This housing joins a gearhead to its motor and carries two bearings. From z = 0 on the 120 mm ring gear, a recess 94 across and 3.5 deep centres it; four M6 threads lie on a 105 mm circle at 45 degrees, and a 4 mm dowel stands 6 out at 180 degrees. A 78 mm cage turns up to z = 2.5. Bearings sit at z = 4 to 11 (52 outside) and 14 to 27 (55 outside); the second must slide 0.3 rearward without creeping round. The motor's face lies at z = 77: pilot 84.94 by 3, four M6 on 130 at 45 degrees, flange 112 square. A 54 mm collar spins at z = 39 to 53, and its screw, parallel to Y at x = 17.5, z = 46, needs a 5 mm key from outside. It carries 8 kg of motor and 19.1 N m, within 140 mm square; 2,000 a year, to be light and splash-proof.

Nearly every interface is round and on one axis, so I turn it from 6061 and mill the rest; the bearing seats and pilots then share a centre line. The outside starts at 120 mm, flares at 45 degrees and ends 122 mm square, which gives the motor's M6 threads, 17 mm deep, solid corners.

A 3 mm web parts the bearings. The rear seat has a circlip groove 0.3 mm behind the bearing for its travel, and an O-ring groove round it, whose rubber stops creep but lets it slide. Behind, an 80 mm chamber clears the 54 mm collar. The four case screws sit in deep counterbores reached from the motor side, so nothing shows outside.

A 16 mm hole over the clamp screw lets the key in. A snap-in plug closes it, its head sunk 0.9 mm, with an undercut for the barbs. A notch 10 mm wide at the rear edge takes a blade to prise the motor off.

Sealant at all three joints keeps splashes out. Left dry, the motor's face and the plug's head would leak, and the notch lets water 9 mm under the motor's flange. So on the motor's face a bead runs unbroken round the 85 mm pilot bore, on the 4.25 mm of flat between its chamfer and the four counterbores. The plug's head is bedded in another, once the clamp screw is tight. Water can still reach the case screws, so the ring gear's sealant covers its whole face and closes round their holes. Whoever takes off the motor or the plug breaks its bead, and has to clean the faces and lay a new one.

The model, in CadQuery:

```python
"""Input housing."""

import math
import cadquery as cq

PLAY = 0.06  # a spigot under its recess
LEAD = 0.5  # lead-in chamfer
EDGE = 0.3  # broken edge
DRILL_POINT = 140
PITCH = {3: 0.5, 4: 0.7, 5: 0.8, 6: 1, 10: 1.5, 12: 1.5}  # ISO metric; M12 is a fine thread
CLEARANCE = {3: 3.2, 4: 4.5, 5: 5.5, 6: 6.6, 8: 9}
COUNTERBORE = {5: 9.5, 6: 10.5}
CIRCLIP = {15: (1, 14.3, 1.1, 2.2, 3.6, 1.7, 3.3), 20: (1.2, 19, 1.3, 2.6, 4, 2, 3.6), 30: (1.5, 28.6, 1.6, 3.5, 5, 2, 4.2), 35: (1.5, 33, 1.6, 3.9, 5.6, 2.5, 5),
           47: (1.75, 49.5, 1.85, 4.4, 6.4, 2.5, 7.3), 55: (2, 58, 2.15, 5, 6.8, 2.5, 7.8)}
CARRIER_BEARING = (40, 52, 7, 22)  # 6808
HUB_BEARING = (30, 55, 13, 11)  # 6006
OUTSIDE = 1
WIDTH = 2
CREEP_CORD, CREEP_SQUEEZE, CREEP_GROOVE_W = 1.5, 0.2, 2  # an O-ring keeps a sliding bearing from turning
BARREL_D = 120
OUTPUT_HOUSING_L, RING_L = 46, 65
CASE_CIRCLE = 105
CASE_SCREW = 6
SPIGOT_D, SPIGOT_L, SPIGOT_BORE = 94, 3, 86
DOWEL_D = 4
DOWEL_DEPTH = 8
HUB_SEAT = HUB_BEARING[OUTSIDE]
CARRIER_AT = 86.5
CARRIER_L = 27
CARRIER_SHOULDER_L = 1.5
CARRIER_BEARING_AT = CARRIER_AT + CARRIER_L + CARRIER_SHOULDER_L
INPUT_AT = OUTPUT_HOUSING_L + RING_L
INPUT_ROUND, INPUT_L, INPUT_SQUARE, INPUT_CORNERS = 31.5, 77, 122, 163
INPUT_CONE_END = INPUT_ROUND + (INPUT_CORNERS - BARREL_D) / 2  # 45 degrees
WEB_BORE, HUB_BEARING_Z, CHAMBER_D, CHAMBER_Z = 49, 14, 80, 34
HUB_FLOAT = 0.3  # the hub's bearing slides so far, since the motor's front bearing locates the clamped shaft
REAR_SCREW_SEAT = 39
ACCESS_Z, ACCESS_OFFSET, ACCESS_D = 46, 17.5, 16
PLUG_SINK = 0.9
PLUG_SEAT_D = 20.5
PLUG_LIP = 1.2
UNDERCUT_D = 17.5
UNDERCUT_L = 6
NOTCH_OFFSET, NOTCH_W, NOTCH_DEPTH, NOTCH_L = -32.5, 10, 5, 14
MOTOR_PILOT_D, MOTOR_PILOT_H = 85, 3
MOTOR_CIRCLE, MOTOR_SCREW = 130, 6
MOTOR_THREAD = 17
CARRIER_SEAT_Z = CARRIER_BEARING_AT - INPUT_AT
INPUT_HOUSING_OUTSIDE = [
    (SPIGOT_D - PLAY, -SPIGOT_L, LEAD), (SPIGOT_D - PLAY, 0), (BARREL_D, 0, EDGE), (BARREL_D, INPUT_ROUND), (INPUT_CORNERS, INPUT_CONE_END), (INPUT_CORNERS, INPUT_L)]
INPUT_HOUSING_INSIDE = [
    (SPIGOT_BORE, -SPIGOT_L, EDGE), (SPIGOT_BORE, CARRIER_SEAT_Z), (CARRIER_BEARING[OUTSIDE], CARRIER_SEAT_Z, LEAD), (CARRIER_BEARING[OUTSIDE], CARRIER_SEAT_Z + CARRIER_BEARING[WIDTH]),
    (WEB_BORE, CARRIER_SEAT_Z + CARRIER_BEARING[WIDTH]), (WEB_BORE, HUB_BEARING_Z), (HUB_SEAT, HUB_BEARING_Z), (HUB_SEAT, CHAMBER_Z, LEAD),
    (CHAMBER_D, CHAMBER_Z), (CHAMBER_D, INPUT_L - MOTOR_PILOT_H - 1), (MOTOR_PILOT_D, INPUT_L - MOTOR_PILOT_H - 1), (MOTOR_PILOT_D, INPUT_L, LEAD)]


def polar(radius, angle):
    return radius * math.cos(math.radians(angle)), radius * math.sin(math.radians(angle))


def circle_of(diameter, count, first=0):
    return [polar(diameter / 2, first + 360 * k / count) for k in range(count)]


REAR_HOLES = circle_of(CASE_CIRCLE, 4, 45)
REAR_DOWEL = polar(CASE_CIRCLE / 2, 180)
MOTOR_HOLES = circle_of(MOTOR_CIRCLE, 4, 45)


def chamfered(points):
    """The corners of a closed (diameter, z) outline, each chamfered one as two."""
    corners = []
    for before, (d, z, *size), after in zip(points[-1:] + points, points, points[1:] + points[:1]):
        for other in (before, after) if size else ():
            share = size[0] / math.hypot((other[0] - d) / 2, other[1] - z)
            corners.append((d + (other[0] - d) * share, z + (other[1] - z) * share))
        corners += [] if size else [(d, z)]
    return corners


def section(outside, inside):
    """Half section of a turned piece, to revolve about Z."""
    corners = chamfered(outside + inside[::-1])
    return cq.Workplane("XZ").polyline([(d / 2, z) for d, z in corners]).close()


def ring_section(outside, inside, start, end):
    return section([(outside, start), (outside, end)], [(inside, start), (inside, end)])


def circlip_groove(size, face, side):
    """Groove diameter, from and to, for a circlip that lies against a face; side is -1 before it, 1 behind."""
    _, diameter, width, *_ = CIRCLIP[size]
    return diameter, *sorted((face, face + side * width))


def groove_section(size, face, side):
    diameter, start, end = circlip_groove(size, face, side)
    return ring_section(size + 1, diameter, start, end) if diameter < size else ring_section(diameter, size - 1, start, end)


def creep_groove(bearing, z):
    """Groove diameter, from and to, for the O-ring round a sliding bearing."""
    return bearing[OUTSIDE] + 2 * CREEP_CORD * (1 - CREEP_SQUEEZE), z - CREEP_GROOVE_W / 2, z + CREEP_GROOVE_W / 2


def drill_depth(size, thread):
    return thread + 3 * PITCH[size]


def blind_hole(d, depth, thread=None, way=-1):
    """A drilled hole from z = 0 along way; with thread = (size, length), its mouth is tapped."""
    point = d / 2 / math.tan(math.radians(DRILL_POINT / 2))
    steps = [(thread[0], 0), (thread[0], thread[1]), (d, thread[1])] if thread else [(d, 0)]
    return section([(w, way * z) for w, z in steps + [(d, depth)]], [(0, 0), (0, way * (depth + point))]).revolve()


def tapped_hole(size, length, way=-1):
    return blind_hole(size - PITCH[size], drill_depth(size, length), (size, length), way)


HUB_CLIP_Z, HUB_CREEP_Z = HUB_BEARING_Z + HUB_BEARING[WIDTH] + HUB_FLOAT, HUB_BEARING_Z + HUB_BEARING[WIDTH] / 2
HUB_CREEP_GROOVE = creep_groove(HUB_BEARING, HUB_CREEP_Z)

housing = (
    section(INPUT_HOUSING_OUTSIDE, INPUT_HOUSING_INSIDE).revolve()
    .cut(groove_section(HUB_BEARING[OUTSIDE], HUB_CLIP_Z, 1).revolve())
    .cut(ring_section(HUB_CREEP_GROOVE[0], WEB_BORE, *HUB_CREEP_GROOVE[1:]).revolve())
    .intersect(cq.Workplane("XY").box(INPUT_SQUARE, INPUT_SQUARE, 2 * INPUT_L))
)
housing = (
    housing.copyWorkplane(cq.Workplane("XY", origin=(0, 0, INPUT_L)))
    .pushPoints(REAR_HOLES)
    .cboreHole(CLEARANCE[CASE_SCREW], COUNTERBORE[CASE_SCREW], INPUT_L - REAR_SCREW_SEAT)
)
for x, y in MOTOR_HOLES:
    housing = housing.cut(tapped_hole(MOTOR_SCREW, MOTOR_THREAD).translate((x, y, INPUT_L)))
housing = housing.cut(blind_hole(DOWEL_D, DOWEL_DEPTH, way=1).translate((*REAR_DOWEL, 0)))

for d, sunk, deep in ((ACCESS_D, 0, INPUT_SQUARE / 2), (PLUG_SEAT_D, 0, PLUG_SINK), (UNDERCUT_D, PLUG_SINK + PLUG_LIP, UNDERCUT_L)):  # the key reaches the clamp screw through here; sealant beds the plug's head
    housing = housing.cut(
        cq.Workplane("XZ", origin=(ACCESS_OFFSET, INPUT_SQUARE / 2 - sunk, ACCESS_Z)).circle(d / 2).extrude(deep)
    )

# a blade prises the motor off here; the sealant runs further in, round the pilot bore
notch = (
    cq.Workplane("XY", origin=(NOTCH_OFFSET, INPUT_SQUARE / 2, INPUT_L))
    .rect(NOTCH_W, 2 * NOTCH_L)
    .extrude(-NOTCH_DEPTH)
    .edges("|Z")
    .fillet(NOTCH_W / 2 - 1)
)

result = housing.cut(notch)
```
